- Oil distributor above the gear train of a wire feed; one a machine, 40 a year.
- x from the machine's middle, y above the wire, z forward from the rear wall's inner face, which carries it. All in mm.
- Four upper gears: axes x -570, -395, -220 and -45, y 76; 160 over the teeth, whose middle is at z 35. They can rise by 1.
- Three idlers lie lower down, at x -482.5, -307.5 and -132.5, under the 15 wide gaps between those gears.
- Each of the seven needs its own metering nozzle straight above: M6 thread 5 long, 38 from seat to mouth.
- Oil comes at 20 bar from the right, through an M6 elbow. Every three minutes each nozzle lets out 0.2 cm³.
- The wall can be drilled through, and its back is within reach.

Seven nozzles in a row need one long passage, and drilling 575 mm at 5 mm diameter is slow and wanders. Extruded manifold bar already has the passage. It is sawn to length, and a jig places the threads. Aluminium 6061 suits oil at 20 bar and taps easily.

The section is 20 × 45. The gallery runs 35 mm from the wall, over the middle of the teeth, so the nozzles screw straight in from below. Their threads go 12 deep and cross it.

With its underside at y 200 the mouths hang at 162, 6 mm above the teeth and still 5 when a gear rises. Drops for the idlers fall through the gaps.

The bar goes 25 mm past the outer nozzles, which leaves room for an M6 thread 10 deep at each end: the elbow on the right, a plug on the left.

Two M8 threads, 17 deep in its back, take screws through the wall, so their heads stay behind it and can't fall into the gears.

The model, in FreeCAD:

```python
"""Drip rail. A length of manifold bar. Its nozzles drip oil on the four upper gears and, between the gears, on the three idlers"""

import math
import FreeCAD as App
import Part
from FreeCAD import Vector


def grid(us, vs):
    return [(u, v) for u in us for v in vs]


PITCH = {4: 0.7, 5: 0.8, 6: 1, 8: 1.25, 10: 1.5, 12: 1.75, 16: 2, 20: 2.5, 24: 3}
CORE = {4: 3.3, 5: 4.2, 6: 5, 8: 6.8, 10: 8.5, 12: 10.2, 16: 14, 20: 17.5, 24: 21}
OIL_PORT = (6, 8)
WALL_T = 50
WALL_GAP = 260
REAR_IN = -WALL_T - WALL_GAP
MODULE = 4
GEAR_W = 50
ROLL_TEETH = 38
IDLER_TEETH = 36
ROLL_PITCH = 175
ROLL_X = [-570 + k * ROLL_PITCH for k in range(4)]
ROLL_Y = MODULE * ROLL_TEETH / 2
IDLER_Y = -ROLL_Y - math.sqrt((MODULE * (ROLL_TEETH + IDLER_TEETH) / 2) ** 2 - (ROLL_PITCH / 2) ** 2)
UPPER_ROLLS = grid(ROLL_X, [ROLL_Y])
IDLERS = [(x + ROLL_PITCH / 2, IDLER_Y) for x in ROLL_X[:3]]
GEAR_Z = -250
DRIP_Y, DRIP_RAIL, DRIP_END = 210, (20, 45), 25  # over the upper gears: section, and length past the outer nozzles
DRIP_THREAD = 10  # depth at both ends of its gallery
DRIP_X, DRIP_Z = (ROLL_X[0] - DRIP_END, ROLL_X[-1] + DRIP_END), GEAR_Z - GEAR_W / 2 - REAR_IN
DRIP_SCREWS = [Vector(x, y, 0) for x, y in grid((IDLERS[0][0], IDLERS[2][0]), [DRIP_Y])]


def bored(shape, places, into, d, depth):
    """The shape with a hole from each place, in the direction into."""
    for place in places:
        shape = shape.cut(Part.makeCylinder(d / 2, depth, place, into))
    return shape


def tapped(shape, places, into, size, depth):
    """Blind threads, drilled three pitches deeper."""
    shape = bored(shape, places, into, CORE[size], depth + 3 * PITCH[size])
    return bored(shape, places, into, size, depth)


DRIP_PORTS = [Vector(x, DRIP_Y, DRIP_Z) for x in DRIP_X]  # plug and inlet
DRIP_NOZZLES = [Vector(x, DRIP_Y - DRIP_RAIL[0] / 2, DRIP_Z) for x in sorted(x for x, _ in UPPER_ROLLS + IDLERS)]

rail = Part.makeBox(DRIP_X[1] - DRIP_X[0], DRIP_RAIL[0], DRIP_RAIL[1], Vector(DRIP_X[0], DRIP_Y - DRIP_RAIL[0] / 2, 0))
rail = bored(rail, DRIP_PORTS[:1], Vector(1, 0, 0), CORE[OIL_PORT[0]], DRIP_X[1] - DRIP_X[0])
rail = bored(rail, DRIP_PORTS[:1], Vector(1, 0, 0), OIL_PORT[0], DRIP_THREAD)
rail = bored(rail, DRIP_PORTS[1:], Vector(-1, 0, 0), OIL_PORT[0], DRIP_THREAD)
rail = tapped(rail, DRIP_NOZZLES, Vector(0, 1, 0), OIL_PORT[0], DRIP_RAIL[0] / 2 + 2)
rail = tapped(rail, DRIP_SCREWS, Vector(0, 0, 1), 8, 17)

result = rail.removeSplitter()
Part.show(result)
```
